Join a small air gripper to a robot's tool flange. Origin: centre of the flange's face, Z up, mm; the gripper hangs below.

**Flange:** 70 across and 8 thick, with a spigot 34 × 2, four 5.5 holes on a 60 circle at 45°, a 5 mm hole for a locating pin at (−28, 12), and an air hole at (0, −29). The pin's collar is 6.5 × 1 and must lie between the two faces.

**Gripper:** its top is 22 × 28, centred at (22, 0). M3 threads at (22, ±8), 2.5 mm pin holes at (29, ±10), a breathing port at (16, −9.5).

The port has to breathe through the flange's air hole, so that graphite dust stays out. A 4 mm hose comes down the middle to the gripper's air elbow, which is 10.4 across, stands upright at (−1, 0) and reaches 3.5 above the gripper's top. Presses of 98 N act 28 mm off the axis. We make 1,500 a year and want the hand as light and short as possible.

The two bolt patterns don't overlap, so a plain disc can hold both. It is turned from 6061-T6 bar, 70 mm across like the flange and only 8 thick, then drilled. The press bends it with just 98 × 0.028 = 2.7 N m.

A recess of 34 × 2.3 takes the spigot, so the faces meet first. The four M5 threads go right through. The locating pin is pressed in, with a counterbore of 6.8 × 1.1 round its collar. The gripper's M3 screws go in from above, with their heads in counterbores 4 mm deep. Two press-fit holes take its pins.

For breathing, a 3.3 mm hole is drilled from the rim, 4.5 mm below the top, under the flange's air hole and on to the gripper's port. It starts on a flat spot face, so the drill doesn't wander, and its mouth is tapped M4 for a plug. Short holes open it to both faces, each with a 7 × 0.8 seat for an O-ring. The hose passes a 14 mm bore, which also clears the elbow's end, by 7 − 1 − 5.2 = 0.8 mm.

The model, in build123d:

```python
"""Hand adapter. Origin on the face that bears on the flange."""

import math
from build123d import *

CLEAR = {3: 3.4, 4: 4.5, 5: 5.5, 10: 12}
COUNTERBORE = {3: 6, 4: 8, 5: 9}
EDGE = 0.5
PIN_SEAT = (1.8, 1.1)
PRESS = 0.02  # comes off the hole that keeps a dowel
DRAFT = 2
SHAFT_BORE = 14
FLANGE_D = 70
FLANGE_SPIGOT, FLANGE_SPIGOT_H, FLANGE_PCD, FLANGE_PIN, FLANGE_PIN_AT = 34, 2, 60, 5, (-28, 12)
AIR_PORT_AT = (0, -29)
ADAPTER_T = 8
GRIPPER_PORT_AT, AIR_WAY, AIR_WAY_Z, AIR_PLUG_DEPTH, PORT_HOLE, PORT_SEAL = (16, -9.5), 3.3, -4.5, 5.1, 2.5, (7, 0.8)  # the gripper's port breathes through the adapter
AIR_SPOT_D, AIR_SPOT_DEPTH = 5, 1.8  # a spot face in the rim, square to the air way
GRIPPER_X = 22
GRIPPER_SCREW_Y = 8
HAND_DOWEL = (2.5, 8)
GRIPPER_DOWELS = [(29, -10), (29, 10)]
UP = (Align.CENTER, Align.CENTER, Align.MIN)
FLIP = Rot(180, 0, 0)


def polar(r, angle):
    return r * math.cos(math.radians(angle)), r * math.sin(math.radians(angle))


def ring(pcd, count, start=0):
    return [polar(pcd / 2, start + k * 360 / count) for k in range(count)]


def lean(height, angle=DRAFT):
    return height * math.tan(math.radians(angle))


FLANGE_RING = ring(FLANGE_PCD, 4, 45)


def rod(d, z0, z1, mode=Mode.ADD):
    with Locations((0, 0, min(z0, z1))):
        Cylinder(d / 2, abs(z1 - z0), align=UP, mode=mode)


def bore(d, z0, z1):
    rod(d, z0, z1, Mode.SUBTRACT)


def cone(r0, z0, r1, z1, mode=Mode.ADD):
    with Locations((0, 0, z0)):
        Cone(r0, r1, z1 - z0, align=UP, mode=mode)


def stepped(z, steps, inside=False):
    """The outline (r, z) of turned steps (diameter, end) that start at z, with a chamfer on every outer corner."""
    out, points = -EDGE if inside else EDGE, []
    for k, (d, end) in enumerate(steps):
        proud = [not 0 <= j < len(steps) or (d - steps[j][0]) * out > 4 * EDGE**2 for j in (k - 1, k + 1)]
        points += [(d / 2 - out, z), (d / 2, z + EDGE)] if proud[0] else [(d / 2, z)]
        points += [(d / 2, end - EDGE), (d / 2 - out, end)] if proud[1] else [(d / 2, end)]
        z = end
    return points


def outlines(z, outside, inside):
    return stepped(z, outside), stepped(z, inside, True)


def turned(outside, inside):
    """The half section between two outlines, to be revolved about Z."""
    return Plane.XZ * Face(Wire.make_polygon(outside + inside[::-1]))


GRIPPER_SCREWS = [(GRIPPER_X, side * GRIPPER_SCREW_Y) for side in (-1, 1)]
ADAPTER_RECESS, ADAPTER_SEAT = FLANGE_SPIGOT_H + 0.3, 4
ADAPTER_LINES = outlines(-ADAPTER_T, [(FLANGE_D, 0)], [(SHAFT_BORE, -ADAPTER_RECESS), (FLANGE_SPIGOT, 0)])
AIR_WAY_AXIS = Axis((*GRIPPER_PORT_AT, AIR_WAY_Z), Vector(AIR_PORT_AT) - Vector(GRIPPER_PORT_AT))
AIR_WAY_BACK = AIR_WAY_AXIS.direction.dot(Vector(GRIPPER_PORT_AT))
AIR_WAY_L = math.sqrt(FLANGE_D**2 / 4 - Vector(GRIPPER_PORT_AT).length ** 2 + AIR_WAY_BACK**2) - AIR_WAY_BACK - AIR_SPOT_DEPTH
AIR_WAY_MOUTH = Location(Plane(AIR_WAY_AXIS.position + AIR_WAY_L * AIR_WAY_AXIS.direction, z_dir=AIR_WAY_AXIS.direction))
ADAPTER_PORTS = [Pos(*AIR_PORT_AT, 0), Pos(*GRIPPER_PORT_AT, -ADAPTER_T) * FLIP]

with BuildPart() as adapter:
    revolve(turned(*ADAPTER_LINES), Axis.Z)
    with Locations(*FLANGE_RING):
        bore(5, -ADAPTER_T, 0)
    with Locations(FLANGE_PIN_AT):
        bore(FLANGE_PIN - PRESS, -ADAPTER_T, 0)
        bore(FLANGE_PIN + PIN_SEAT[0], -PIN_SEAT[1], 0)
    with Locations(*GRIPPER_SCREWS):
        bore(CLEAR[3], -ADAPTER_T, 0)
        bore(COUNTERBORE[3], -ADAPTER_SEAT, 0)
    with Locations(*GRIPPER_DOWELS):
        bore(HAND_DOWEL[0] - PRESS, -ADAPTER_T, 0)
    with Locations(AIR_WAY_MOUTH):
        bore(AIR_SPOT_D, 0, 2 * AIR_SPOT_DEPTH)
        bore(AIR_WAY, -AIR_WAY_L - 1, 0)
        cone(0, -AIR_WAY_L - 1 - lean(AIR_WAY / 2, 20), AIR_WAY / 2, -AIR_WAY_L - 1, Mode.SUBTRACT)
        bore(4, -AIR_PLUG_DEPTH, 0)
    with Locations(*ADAPTER_PORTS):
        bore(PORT_SEAL[0], -PORT_SEAL[1], 0)
        bore(PORT_HOLE, AIR_WAY_Z + 0.5, 0)

result = adapter.part
```
